This part holds a NEMA 23 stepper and the fixed bearings of a ball screw in line. Take the centre of the motor's flange as datum, with distances along the screw. The motor has a 38.1 mm pilot and M5 screws on a 47.14 mm square. A 25 mm coupling runs from 5 to 35 mm; its clamp screws, at 13.5 and 26.5 mm, lie 8.5 mm beside the axis and are reached from above. Two bearings, 12 x 28 x 8 mm, end at 60 mm under a 52 x 36 mm cover with M4 screws on 40 x 24 mm. The frame offers two faces at 30 mm, tapped M5 at 48 mm to each side, 33 mm above and 49 mm below the axis. Between them the way is 56 mm wide and reaches 18 mm above the axis. Thrust is 650 N, 1,300 N at peak, both ways. We need 40 a year.

Motor pilot and bearing seat must share one axis, so I mill both in a single block of 6061 instead of joining two plates.

A 24 mm plate, 116 x 108 mm, lies on the frame's two faces with four M5 screws, their heads sunk 6 mm. A 52 x 35.5 mm spigot reaches through the gap and carries the bearings. Its top lies 17.5 mm above the axis, 0.5 mm under the frame: if both ended at 18 mm, a tenth too much on either would make them foul or push the screw out of line. The spigot's thinnest wall, over the coupling's bore, is 3 mm. The cover's top edge would meet the frame's back edge in the same way, so I ask its designer to take 0.5 mm off there too. The bearings' 28 mm seat ends on a 4 mm shoulder and is 15.7 mm deep, so the 16 mm pair stands 0.3 mm proud and the cover clamps it.

The coupling turns in a 29 mm bore with 2 mm of room all round. Two 4.5 mm holes from the top edge lead a key to its clamp screws; the rear one leaves 1.25 mm of plate behind it, which lies against the frame. At peak thrust the upper screws carry 1,300 x 49 / 82 / 2 = 390 N each.

The model, in CadQuery:

```python
"""Y motor mount."""

import cadquery as cq

PITCH = {2: 0.4, 2.5: 0.45, 3: 0.5, 4: 0.7, 5: 0.8, 6: 1, 8: 1.25}
CLEARANCE = {2: 2.2, 2.5: 2.7, 3: 3.4, 4: 4.5, 5: 5.5, 6: 6.6}
COUNTERBORE = {2: 4.2, 2.5: 5.2, 3: 6.2, 4: 7.8, 5: 9.5, 6: 11}
LEAD_IN = 0.4
PAIR_NIP = 0.3
NEMA_HOLES = 47.14
NEMA_PILOT = 38.1
NEMA_FLANGE = 5
SHOULDER = 60
FIXED_BEARING = (12, 28, 8, 17.1)
COUPLING = (25, 30)
COUPLING_KEYS = (13.5, 26.5)
COUPLING_OFFSET = 8.5
MOUNT_BOSS, MOUNT_SPIGOT, COVER_T, COVER_HOLES = 60, (52, 36), 5, (40, 24)  # the spigot holds the fixed bearings
SPIGOT_PLAY = 0.5  # between the spigot's top and the frame
Y_MOUNT = dict(wide=(-58, 58), tall=(-60, 48), plate=(6, 30), screws=(48, (33, -49)))


def both(half, centre=0):
    return centre - half, centre + half


def core(m):
    return round(m - PITCH[m], 2)


def block(x, y, z, radius):
    return (
        cq.Workplane("XY")
        .box(x[1] - x[0], y[1] - y[0], z[1] - z[0], centered=False)
        .edges("|Z")
        .fillet(radius)
        .translate((x[0], y[0], z[0]))
    )


def drill(points, d, start, end):
    """Holes along z from start to end."""
    return cq.Workplane("XY", origin=(0, 0, start)).pushPoints(points).circle(d / 2).extrude(end - start)


def corners(u, v):
    return [(a, b) for a in both(u / 2) for b in both(v / 2)]


mount = Y_MOUNT
bottom, top = mount["plate"]
spigot_top = SHOULDER - PAIR_NIP
seat_depth = 2 * FIXED_BEARING[2]

body = (
    block(mount["wide"], mount["tall"], mount["plate"], 3)
    .union(block(both(MOUNT_BOSS / 2), both(MOUNT_BOSS / 2), (0, bottom), 5))
    .union(
        block(
            both(MOUNT_SPIGOT[0] / 2),
            (-MOUNT_SPIGOT[1] / 2, MOUNT_SPIGOT[1] / 2 - SPIGOT_PLAY),
            (top, spigot_top),
            7,
        )
    )
)

# the motor's pilot, the coupling's room and the bearings' seat, each fitted bore with its lead-in
pilot = (NEMA_PILOT + 0.1) / 2
room = (COUPLING[0] + 4) / 2
lip = (FIXED_BEARING[1] - 4) / 2
bearing = FIXED_BEARING[1] / 2
bore = (
    cq.Workplane("XZ")
    .polyline(
        [
            (0, 0),
            (pilot + LEAD_IN, 0),
            (pilot, LEAD_IN),
            (pilot, 2.5),
            (room, 2.5),
            (room, SHOULDER - seat_depth - 4),
            (lip, SHOULDER - seat_depth - 4),
            (lip, SHOULDER - seat_depth),
            (bearing, SHOULDER - seat_depth),
            (bearing, spigot_top - LEAD_IN),
            (bearing + LEAD_IN, spigot_top),
            (0, spigot_top),
        ]
    )
    .close()
    .revolve(360, (0, 0), (0, 1))
)
body = body.cut(bore)

# M5 motor screws, tapped from below
motor_holes = corners(NEMA_HOLES, NEMA_HOLES)
motor_end = -NEMA_FLANGE + 14 + 1.6 * PITCH[5]
body = body.cut(drill(motor_holes, 5, -NEMA_FLANGE, motor_end))
body = body.cut(drill(motor_holes, core(5), -NEMA_FLANGE, motor_end + 2 * PITCH[5]))

# M4 cover screws, tapped from above
cover_holes = corners(*COVER_HOLES)
cover_end = SHOULDER + COVER_T - 14 - 1.6 * PITCH[4]
body = body.cut(drill(cover_holes, 4, SHOULDER + COVER_T, cover_end))
body = body.cut(drill(cover_holes, core(4), SHOULDER + COVER_T, cover_end - 2 * PITCH[4]))

# M5 mount screws, their heads sunk into the plate's underside
mount_holes = [(x, y) for x in both(mount["screws"][0]) for y in mount["screws"][1]]
body = body.cut(drill(mount_holes, CLEARANCE[5], bottom + 6, bottom + 6 + 35))
body = body.cut(drill(mount_holes, COUNTERBORE[5], bottom, bottom + 6))

# in line with the coupling's clamp screws
keys = (
    cq.Workplane("XZ", origin=(0, mount["tall"][1], 0))
    .pushPoints([(COUPLING_OFFSET, z) for z in COUPLING_KEYS])
    .circle(4.5 / 2)
    .extrude(mount["tall"][1])
)
body = body.cut(keys)

result = body
```
